This rotor carries the 700 mm polishing plate of a wafer polisher on its spindle, and cools it. Heights are from the spindle's top face.

- Spindle: flange 169.85 mm across, six M12 threads on a 136 mm circle. Water rises in a central 12.7 mm pipe, hung by a collar 18.04 mm across and 12 mm high, and returns into an 84 mm chamber. A 95 × 3.5 mm O-ring in the flange's top face seals the joint round this chamber.
- Cover at 57 mm: a 700 mm disc, held by M8 screws on circles of 200 (4), 340 (6), 500 (8) and 674 mm (12). Its screw holes must not leak.
- A splash ring, bore 700.2 mm, is held by six M5 screws at 30 mm.
- A fixed rim at radius 327 to 330 mm rises to 12 mm.
- Water: 2 bar, 18 to 22 °C; friction heat 2.6 kW at 278 N m and 90 rpm.
- Load: 3,340 N down, 320 N m, 100 rpm.
- 40 a year.

Stiffness and cooling shape this part. I sand-cast it in grey iron GJL-300, stress-relieve it and turn it all over. Nickel plating protects it from the water, and it is balanced.

The rim is 38 mm thick and passes the fixed rim 7 mm above it. Toward the hub a cone thickens the body to 62 mm, where bending is greatest.

Three ring channels, 24 mm wide and 14 mm deep, run at radii of 130, 210 and 290 mm, between the screw circles. The return hole, 34 mm off the axis, opens into the spindle's chamber.

At 2 bar the water lifts the cover with 0.2 × π × 320² = 64 kN, about 2.1 kN for each of the 30 screws, so they are spread over the whole face. One O-ring groove surrounds the channels, and 18 small ones seal the cover's screws inside it. The counterbores of the six M12 screws lie inside it too, so a copper sealing ring, 12 × 18 × 1.5 mm, goes under each head to keep the water out of their through holes.

A 170 mm recess centres the table. Each M12 screw carries 320 / (6 × 0.068) = 784 N of the torque by friction.

The model, in CadQuery:

```python
"""Table."""

import math
import cadquery as cq

CLEAR = {3: 3.4, 4: 4.5, 5: 5.5, 6: 6.6, 8: 9, 10: 11, 12: 13.5}
COUNTERBORE = {5: 10, 6: 11, 8: 15, 10: 18, 12: 20}
SPIGOT = 5
PLATEN_D = 700
LAP_T = 12.7
PAD_T = 1.3
PAD = 1185
TABLE_COVER_T, TABLE_T = 14, 38
LAP_Z = PAD - PAD_T - LAP_T
TABLE_TOP, TABLE_SEAT = LAP_Z - TABLE_COVER_T, 1100
TABLE_WAYS, TABLE_WAY_W, TABLE_WAY_DEEP, RETURN_X = (130, 210, 290), 24, 14, -34
TABLE_BOLT_R = 68
TABLE_RIM_BOLT_R = 337
LAP_BOLT_R = 100
TABLE_SEAL_D = 640
TABLE_HUB_D, TABLE_CONE_D, TABLE_CLAMP, TABLE_THREAD, PIPE_SEAT, PIPE_SEAT_D, SUPPLY_D, RETURN_D = 220, 520, 31, 18, 12, 18, 13, 12
WAY_FLOOR = TABLE_TOP - TABLE_WAY_DEEP
SCREW_SEAL_D = 14
SLINGER_SCREW_Z = 1130
SLINGER_ANGLES = range(0, 360, 60)
SLINGER_THREAD = 12
CORD, CORD_GROOVE_W, CORD_GROOVE_DEEP = 3.5, 4.7, 2.7  # O-rings and their grooves
SPINDLE_FLANGE_D = 170


def circle_of(radius, count, start=0):
    return [(radius * math.cos(a), radius * math.sin(a)) for a in (math.radians(start + 360 * k / count) for k in range(count))]


def level(z):
    return cq.Workplane("XY", origin=(0, 0, z))


def cord_groove(z, bore):
    """For pressure from inside: the ring lies against the outer wall."""
    return level(z).circle(bore / 2 + CORD).circle(bore / 2 + CORD - CORD_GROOVE_W).extrude(-CORD_GROOVE_DEEP)


def screw_grooves(z):
    """For pressure from outside: each ring lies against the inner wall."""
    return (
        level(z)
        .pushPoints(SEALED_SCREWS)
        .circle(SCREW_SEAL_D / 2 + CORD_GROOVE_W)
        .circle(SCREW_SEAL_D / 2)
        .extrude(-CORD_GROOVE_DEEP)
    )


def water_way(z, radii, width, inlet_x, outlet_x, deep):
    """Cooling channels: out along +x to the outer ring, then back through both halves of each ring in turn."""
    inner, middle, outer = radii
    gap = 1.7 * width
    reach = [math.sqrt(r * r - gap * gap) for r in (inner, middle)]
    way = level(z).circle(outer + width / 2).circle(outer - width / 2).extrude(-deep)
    for r, x in zip(radii, reach):
        c, s = x / r, gap / r
        a, b = r + width / 2, r - width / 2
        way = way.union(
            level(z)
            .moveTo(a * c, a * s)
            .threePointArc((-a, 0), (a * c, -a * s))
            .lineTo(b * c, -b * s)
            .threePointArc((-b, 0), (b * c, b * s))
            .close()
            .extrude(-deep)
        )
    for x0, x1, y in ((inlet_x, outer - 1, 0), (1 - outer, -middle - 1, 0), (1 - inner, outlet_x, 0), (*reach, gap), (*reach, -gap)):
        way = way.union(level(z).center((x0 + x1) / 2, y).slot2D(x1 - x0 + width, width).extrude(-deep))
    return way


SEALED_SCREWS = circle_of(sum(TABLE_WAYS[1:]) / 2, 8, 22.5) + circle_of(sum(TABLE_WAYS[:2]) / 2, 6, 30) + circle_of(LAP_BOLT_R, 4, 45)  # between the water ways, and inside them
TABLE_COVER_SCREWS = circle_of(TABLE_RIM_BOLT_R, 12, 15) + SEALED_SCREWS
TABLE_SCREWS = circle_of(TABLE_BOLT_R, 6, 30)
TABLE_UNDERSIDE = [(0, 0), (SPINDLE_FLANGE_D / 2, 0), (SPINDLE_FLANGE_D / 2, -SPIGOT), (TABLE_HUB_D / 2, -SPIGOT), *((d / 2, TABLE_TOP - TABLE_T - TABLE_SEAT) for d in (TABLE_CONE_D, PLATEN_D))]

top = TABLE_TOP - TABLE_SEAT
pipe_seat = WAY_FLOOR - PIPE_SEAT - TABLE_SEAT
table = (
    cq.Workplane("XZ")
    .polyline([*TABLE_UNDERSIDE, (PLATEN_D / 2, top), (0, top)])
    .close()
    .revolve(360, (0, 0, 0), (0, 1, 0))
    .cut(water_way(top, TABLE_WAYS, TABLE_WAY_W, 0, RETURN_X, TABLE_WAY_DEEP))
    .cut(cord_groove(top, TABLE_SEAL_D))
    .cut(screw_grooves(top))
    .cut(level(0).circle(SUPPLY_D / 2).extrude(top))
    .cut(level(pipe_seat).circle(PIPE_SEAT_D / 2).extrude(top - pipe_seat))
    .cut(level(0).center(RETURN_X, 0).circle(RETURN_D / 2).extrude(top))
    .cut(level(0).pushPoints(TABLE_SCREWS).circle(CLEAR[12] / 2).extrude(top))
    .cut(level(TABLE_CLAMP).pushPoints(TABLE_SCREWS).circle(COUNTERBORE[12] / 2).extrude(top))
    .cut(level(top).pushPoints(TABLE_COVER_SCREWS).circle(8 / 2).extrude(-TABLE_THREAD))
)

slinger_hole = cq.Workplane("YZ", origin=(PLATEN_D / 2, 0, SLINGER_SCREW_Z - TABLE_SEAT)).circle(5 / 2).extrude(-SLINGER_THREAD)
for angle in SLINGER_ANGLES:
    table = table.cut(slinger_hole.rotate((0, 0, 0), (0, 0, 1), angle))

result = table
```
